A crate washer's spray chamber leans back 25 degrees; this piece closes its right end and ties it to the base. From the door hinge's axis, u runs up the lean and n square to it, forwards. The outsides of the chamber's folded sheets meet the piece at (u, n) = (270, 510), (400, 640), (2070, 640), (2290, 340), (2290, -590), (2080, -800) and (270, -800) mm. The base's outer face is flush with the chamber's end: 80 mm posts centred 110 and 1,360 mm behind the hinge, and an 80 mm rail between them centred 350 mm below it. Pipes of 33.7 mm pass at n = -740, u = 650, 1400 and 1850, and at (1990, -480). Behind the chamber, on the inner side, a dosing pump hangs on two M6 screws, 120 mm apart on a plumb line 1,240 mm behind the hinge, their middle 60 mm above it. Hot detergent strikes the inside. When lifted, 600 kg hangs on the piece. Five a year.

Closing the chamber and joining it to the base can be one job for one flat sheet. I cut it by laser from 3 mm stainless 304, with no folds. Its upper edge follows the outsides of the chamber's sheets, so the seams lie on open corners.

Below the chamber the sheet runs on as a skirt. It laps each post by 70 mm and the rail by 60 mm, and leaves 10 to 20 mm of tube bare for a fillet weld. The chamber's floor is welded across the sheet's inner face, so no separate brackets carry it.

Strength is no issue: 600 kg through only 300 mm of sheet is 5.9 kN / 900 mm² = 6.5 MPa. The four pipe holes are 34 mm, with a welded collar to seal each pipe, and the pump's two are 6.6 mm. All are cut with the outline, which keeps them true to the seams.

The model, in FreeCAD:

```python
"""Right wall."""

import math
import FreeCAD as App
import Part
from FreeCAD import Vector

SIDES = (-1, 1)


def tan(angle):
    return math.tan(math.radians(angle))


SHEET = 3
CLEAR = {5: 5.5, 6: 6.6, 8: 9, 10: 11, 12: 13.5, 16: 17.5, 18: 18.5, 22: 22.5}
PIPE_HOLE = 34
HINGE_Y, HINGE_Z, LEAN = 1160, 1090, 25
CABIN = App.Placement(Vector(0, HINGE_Y, HINGE_Z), App.Rotation(Vector(1, 0, 0), 90 - LEAN))
FACE_N, SILL_N, BACK_N = 640, 510, -800
FLOOR_U = 270
JAMB_U = 400
BROW_U = 2070
ROOF_U = 2290
REAR_CHAMFER = 210
BROW_N = 340
PILLOW_H = 70
BASE_YS = (HINGE_Y + PILLOW_H + 40, 2520)
BASE_ZS = (100, 740)
RINSE_US = (650, 1400, 1850)
RINSE_N = -740
LINK_N = -480
HEADER_U = 1990
DOSING_PUMP, DOSING_BOLTS = (2400, 1150), 120


def cabin_yz(u, n):
    point = CABIN.multVec(Vector(0, u, n))
    return point.y, point.z


def plate(points, t, *holes):
    """A flat blank on z = 0; holes are (diameter, points)."""
    corners = [Vector(x, y, 0) for x, y in points]
    blank = Part.Face(Part.makePolygon(corners + corners[:1])).extrude(Vector(0, 0, t))
    drills = [Part.makeCylinder(d / 2, t, Vector(x, y, 0)) for d, centres in holes for x, y in centres]
    return blank.cut(drills)


def side_wall(*holes):
    """Drawn with the machine's y (rearwards) and z (up) as x and y; the door hinge's axis is at (1160, 1090), and z = 0 is the inner face. Below the chamber it runs on as a skirt over the base."""
    front, rear, bottom = BASE_YS[0] - 30, BASE_YS[1] + 30, BASE_ZS[1] - 20
    sill, shoulder = cabin_yz(FLOOR_U, SILL_N), cabin_yz(ROOF_U - REAR_CHAMFER, BACK_N)
    chamber = [sill, cabin_yz(JAMB_U, FACE_N), cabin_yz(BROW_U, FACE_N), cabin_yz(ROOF_U, BROW_N), cabin_yz(ROOF_U, BACK_N + REAR_CHAMFER), shoulder]
    skirt = [(rear, shoulder[1] - (shoulder[0] - rear) / tan(LEAN)), (rear, bottom), (front, bottom), (front, sill[1] - (front - sill[0]) * tan(LEAN))]
    return plate((chamber + skirt)[::-1], SHEET, *holes)


result = side_wall(
    (PIPE_HOLE, [*[cabin_yz(u, RINSE_N) for u in RINSE_US], cabin_yz(HEADER_U, LINK_N)]),
    (CLEAR[6], [(DOSING_PUMP[0], DOSING_PUMP[1] + s * DOSING_BOLTS / 2) for s in SIDES]),
)
Part.show(result)
```
